Switches outside a pneumatic swivel unit sense a 10 × 4 mm disc magnet on a steel piston, and this small holder keeps the magnet in place. Its seat in the piston is a 14 mm round hole, 3.5 mm deep, with a flat floor 13.5 mm from the piston's axis; the piston slides in a hard-anodised bore of 40 mm, which the holder must never scratch or touch. It lives in grease, sees only the jolt of each stop, and is needed 2,000 times a year.

The holder must not disturb the field or harm the bore if it ever works loose, so it is acetal. At 2,000 a year it is simply turned and parted from rod.

It is a cup, open towards the seat floor. The magnet lies in a 10.1 mm recess, 4.05 mm deep, against the steel, under a 1.25 mm roof. The outside is 14.08 mm, a press fit that soft acetal takes easily, with a taper to start it.

At 5.3 mm high the top stands 18.8 mm from the piston's axis. Square corners would reach past the 20 mm radius of the bore, so a 1.5 mm bevel brings them back to 19.6 mm. The remaining gap is far less than the depth of the seat, so the bore itself shuts the holder in.

CAD program (CadQuery, mm):

```python
"""Magnet carrier."""

import cadquery as cq

EDGE = 0.3
CARRIER_D = 14
CARRIER_H = 5.3
CARRIER_BEVEL = 1.5
MAGNET_D = 10
MAGNET_H = 4
PRESS = 0.04
SLIP = 0.1


def half_section(points):
    """A closed (r, z) outline, to be revolved about z."""
    return cq.Workplane("XZ").polyline(points).close()


def carrier_outline():
    r = CARRIER_D / 2 + PRESS
    return [(r - EDGE, 0), (r, 2 * EDGE), (r, CARRIER_H - CARRIER_BEVEL), (r - CARRIER_BEVEL, CARRIER_H)]


magnet_pocket = cq.Workplane("XY").circle((MAGNET_D + SLIP) / 2).extrude(MAGNET_H + SLIP / 2)

carrier = (
    half_section([(0, 0), *carrier_outline(), (0, CARRIER_H)])
    .revolve(360, (0, 0, 0), (0, 1, 0))
    .cut(magnet_pocket)
)

result = carrier
```
